A small aluminium gearbox-like housing on a robot forearm needs its cover, 40 a year. The open face measures 99 x 60 mm, with 3.5 mm corners and 3 mm walls. Take one corner as the datum, u along the 99 mm and v along the 60 mm.

M3 threads are at (94, 55), (49.5, 6) and (5, 55). An actuator lies along u at v = 21, with its axis 14 mm below the open face. It is 28 mm across from u = 3 to 19, so it just reaches the plane of that face, and 22 mm across from there on. A 2 mm lead near (74, 27) stands up to 2 mm above the face. Neither may be pinched.

The cover moves with the arm, so it should be light. Users see and touch it, and nothing may catch on a sleeve.

The actuator comes right up to the open face and a lead stands above it, so a flat sheet would rub. The lid is 6 mm of 6061 with a 4 mm pocket on its inside. That gives the actuator 4 mm and the lead 2 mm, and it takes out much of the weight; a 2 mm skin remains.

The pocket is 94 x 38 mm. It leaves rims of 11 mm along the long sides, where all three screws sit in full thickness, and 2.5 mm at the ends.

The heads are countersunk so that nothing stands out to catch a sleeve. The outer edge has a 3 mm radius for the same reason, and the outline follows the housing's own. But the two heads at v = 55 reach 1.4 mm into that radius, and flush with the face their rims would stand up to 0.3 mm out of it, where a sleeve can catch. So all three countersinks go 0.4 mm deeper, which brings every rim just under the surface. It is milled from plate on both sides, which at 40 a year needs no tooling, and then painted.

The model, in FreeCAD:

```python
"""Box lid. From the brief's corner, u is y + 48 and v is z; the housing's open face lies at x = 15, and the lid's outside faces +x."""

import FreeCAD as App
import Part
from FreeCAD import Vector

METRIC = {2.5: (0.45, 2.9, 4.5, 2, 4.7, 1.5), 3: (0.5, 3.4, 5.5, 2.5, 5.7, 2), 4: (0.7, 4.5, 7, 3, 7.6, 2.5), 5: (0.8, 5.5, 8.5, 4, 9.5, 3), 6: (1, 6.6, 10, 5, 10.5, 4), 8: (1.25, 9, 13, 6, 14, 5)}
SUNK_HEAD = 2.24  # ISO 10642 head, in diameters
BOX_L = 60
BOX_Y = (-48, 51)
BOX_X = (-15, 15)
BOX_LID = 6
BOX_R = 3
BOX_WALL = 3
LID_SCREWS = [(46, 55), (1.5, 6), (-43, 55)]  # y, z
LID_SINK = 0.4  # the heads lie this far under the face, so that their rims don't stand out of the edge's radius


def countersunk(size, depth, point, way, sink=0.0):
    """A screw hole whose head lies `sink` under the face."""
    inward = way * -1
    hole = Part.makeCylinder(METRIC[size][1] / 2, depth, point, inward)
    head = Part.makeCone(size * SUNK_HEAD / 2 + sink, size / 2, size * (SUNK_HEAD - 1) / 2 + sink, point, inward)
    return hole.fuse(head)


def rounded_block(length, width, height, radius):
    """A block on the housing's open face, centred on the box, with its corners rounded."""
    corner = Vector(BOX_X[1], (sum(BOX_Y) - length) / 2, (BOX_L - width) / 2)
    block = Part.makeBox(height, length, width, corner)
    corners = [e for e in block.Edges if e.BoundBox.XLength > height / 2]
    return block.makeFillet(radius, corners)


top = BOX_X[1] + BOX_LID
lid = rounded_block(BOX_Y[1] - BOX_Y[0], BOX_L, BOX_LID, BOX_R + 0.5)
lid = lid.makeFillet(BOX_R, [e for e in lid.Edges if e.CenterOfMass.x > top - 0.01])
lid = lid.cut(rounded_block(BOX_Y[1] - BOX_Y[0] - 2 * BOX_WALL + 1, BOX_L - 22, BOX_LID - 2, 5))
for y, z in LID_SCREWS:
    lid = lid.cut(countersunk(3, BOX_LID, Vector(top, y, z), Vector(1, 0, 0), LID_SINK))

result = lid.removeSplitter()
Part.show(result)
```
